Front end of a welded steel measuring table. It closes the box, holds three fans and takes the lifting bars. Datum: table centre on the floor, x across, z up.

- Box to close: x ±1,100, z 60.5 to 470. On the left, a ledge continues to x −1,230 between z 350 and 470.
- Fans: bodies 92 mm across, at x −500, 0 and 500, z 280. Each is held by four M4 screws on an 82.5 mm square.
- Lifting tubes: 70 mm bore, 80 mm outside, behind the plate at x ±780, z 280.
- Lifting: the machine weighs 6.2 t and hangs from four such tubes. Two may carry it all, 30 kN each.
- 30 a year.

One flat outline can close both box and ledge, so this is a single laser-cut plate of 12 mm S235 that is welded in. The ledge is a step in the outline, with no added piece.

The lifting holes are 70 mm, flush with the tubes' bore, so a bar slides in without catching. If two tubes carry everything, the plate alone bears 30,000 / (70 x 12) = 36 MPa, and the tube helps.

The fan holes are 93 mm, half a millimetre clear all round. The M4 holes lie 58.3 mm from each fan's centre, which leaves about 10 mm of steel to the opening. They are drilled and tapped straight through the 12 mm, so no nuts are needed inside a box that nobody can reach once it is closed.

The model, in CadQuery:

```python
"""Front plate."""

import cadquery as cq

SIDES = (-1, 1)
TABLE_W, TABLE_L, TABLE_TOP = 2200, 4300, 470
TOP_T, PLATE_T, WEB_H = 34.5, 12, 375
TOP_UNDER = TABLE_TOP - TOP_T
TABLE_UNDER = TOP_UNDER - WEB_H
FAN_X = (-500, 0, 500)
FAN_Z = 280
FAN_D = 93
FAN_HOLES = 82.5
FAN_SCREW_D = 4
LIFT_X = 780
LIFT_D = 70
LEDGE_X = -1230
LEDGE_Z = 350

half = TABLE_W / 2
fan_screws = [(x + a * FAN_HOLES / 2, FAN_Z + b * FAN_HOLES / 2) for x in FAN_X for a in SIDES for b in SIDES]

result = (
    cq.Workplane("XZ", origin=(0, -TABLE_L / 2, 0))
    .polyline([(-half, TABLE_UNDER), (half, TABLE_UNDER), (half, TABLE_TOP), (LEDGE_X, TABLE_TOP), (LEDGE_X, LEDGE_Z), (-half, LEDGE_Z)])
    .close()
    .extrude(-PLATE_T)
    .pushPoints([(x, FAN_Z) for x in FAN_X])
    .hole(FAN_D)
    .pushPoints([(side * LIFT_X, FAN_Z) for side in SIDES])
    .hole(LIFT_D)
    .pushPoints(fan_screws)
    .hole(FAN_SCREW_D)
)
```
